- Bonnet of a toy off-roader. It covers the front of the cage, must look thin at about 1:18 scale and still takes a child's thumb.
- Datum, mm: x from the car's middle, y forward from mid-wheelbase, z up from the floor.
- Two level pads at z 116.5, x ±39.5 to ±44.1 and y 52.4 to 59.3, with pilots for 2 x 5 screws at x ±41.8, y 57. Between them the rear edge lies 0.6 above a cross bar of the cage. Forward of them nothing carries the level part.
- From y 91 the bonnet's underside falls forward at 11 degrees, to a ledge 46.8 wide that lies 19.9 to 27.5 down the slope. Two more pilots lie in it at x ±21, 22.3 down the slope and square to it.
- The tubes beneath it are centred at x ±47 at the rear, ±44 at y 92 and ±23.5 at y 117; the bonnet should end over or just inside them.
- Edges must be safe for children. Dark colour.
- 100,000 a year.

The bonnet must look thin and still take a thumb, so this is sheet aluminium, 5052-H32, which bends without cracking and does not rust where paint is scratched. It is drawn 0.5 mm thick, which is too thin for the thumb. Four screws near the corners hold it down on its supports.

Under a thumb the rear edge comes down on the cross bar, and from there to the front ledge the sheet is free for 58 mm. A child of six can press with some 40 N. In the middle, spread over a strip some 50 mm wide, that bends the sheet with 40 x 58 / 4 = 580 N mm. That is 278 MPa, against a yield of about 160 MPa, so it can keep a dent; it springs back only up to about 23 N. The sheet as drawn misses the need and must become 0.8 mm thick. That takes about 59 N, still looks thin and leaves the screws 4.2 mm of grip.

The supports have one change of slope, so the panel has one bend: 11 degrees at y 91, with a 2 mm inside radius. Its outline follows the tubes, 91.6 mm wide at the rear, 85.2 mm at the bend and 47 mm at the front.

At this volume a progressive die makes it. The die pierces the holes, frees the slope's sides, bends it down and parts the piece. Front and rear edges are straight and parallel, so they can be the strip's own edges and need no cutting.

The holes are 2.3 mm for 2 mm screws, which takes up small errors between the two planes. The outer corners are rounded by 1.5 and 2 mm, and the piece is brushed free of burrs before painting.

CAD program (FreeCAD, mm):

```python
"""Bonnet."""

import math
import FreeCAD as App
import Part
from FreeCAD import Vector

SHEET = 0.5
SMALL_CLEAR = 2.3
BONNET_Z, BONNET_REAR, BONNET_KNEE, BONNET_FRONT, BONNET_SLOPE, BONNET_BEND_R = 116.5, (45.8, 53), (42.6, 91), (23.5, 27), 11.0, 2.0
BONNET_REAR_SCREW, BONNET_FRONT_SCREW = (41.8, 57), (21, 22.3)      # the front one is measured down the slope from the knee


def tan(degrees):
    return math.tan(math.radians(degrees))


def both_sides(corners):
    """The right half of an outline, closed by its mirror image."""
    return [*corners, *((-c[0], *c[1:]) for c in reversed(corners))]


BONNET = App.Placement(Vector(0, BONNET_KNEE[1], BONNET_Z), App.Rotation(Vector(1, 0, 0), -BONNET_SLOPE))      # the underside of the bonnet's slope


def panel(corners, holes):
    """A sheet in XY through corners (x, y) or (x, y, radius)."""
    points = [Vector(c[0], c[1], 0) for c in corners]
    part = Part.Face(Part.makePolygon(points + points[:1])).extrude(Vector(0, 0, SHEET))
    for c in corners:
        if len(c) > 2:
            middle = Vector(c[0], c[1], SHEET / 2)
            part = part.makeFillet(c[2], [e for e in part.Edges if e.CenterOfMass.distanceToPoint(middle) < 0.001])
    for x, y in holes:
        part = part.cut(Part.makeCylinder(SMALL_CLEAR / 2, SHEET + 2, Vector(x, y, -1)))
    return part


(rear_x, rear_y), (knee_x, knee_y), (front_x, slope) = BONNET_REAR, BONNET_KNEE, BONNET_FRONT
tangent = BONNET_BEND_R * tan(BONNET_SLOPE / 2)

flat = panel(both_sides([(rear_x, rear_y, 1.5), (knee_x, knee_y - tangent)]), both_sides([BONNET_REAR_SCREW]))
flat.translate(Vector(0, 0, BONNET_Z))

front = panel(both_sides([(knee_x, tangent), (front_x, slope, 2)]), both_sides([BONNET_FRONT_SCREW]))
front = front.transformed(BONNET.toMatrix())

bend_y = knee_y - tangent
edge = Part.Face(Part.makePolygon([
    Vector(-knee_x, bend_y, BONNET_Z),
    Vector(knee_x, bend_y, BONNET_Z),
    Vector(knee_x, bend_y, BONNET_Z + SHEET),
    Vector(-knee_x, bend_y, BONNET_Z + SHEET),
    Vector(-knee_x, bend_y, BONNET_Z),
]))
bend = edge.revolve(Vector(0, bend_y, BONNET_Z - BONNET_BEND_R), Vector(-1, 0, 0), BONNET_SLOPE)

result = flat.multiFuse([bend, front]).removeSplitter()
Part.show(result)
```
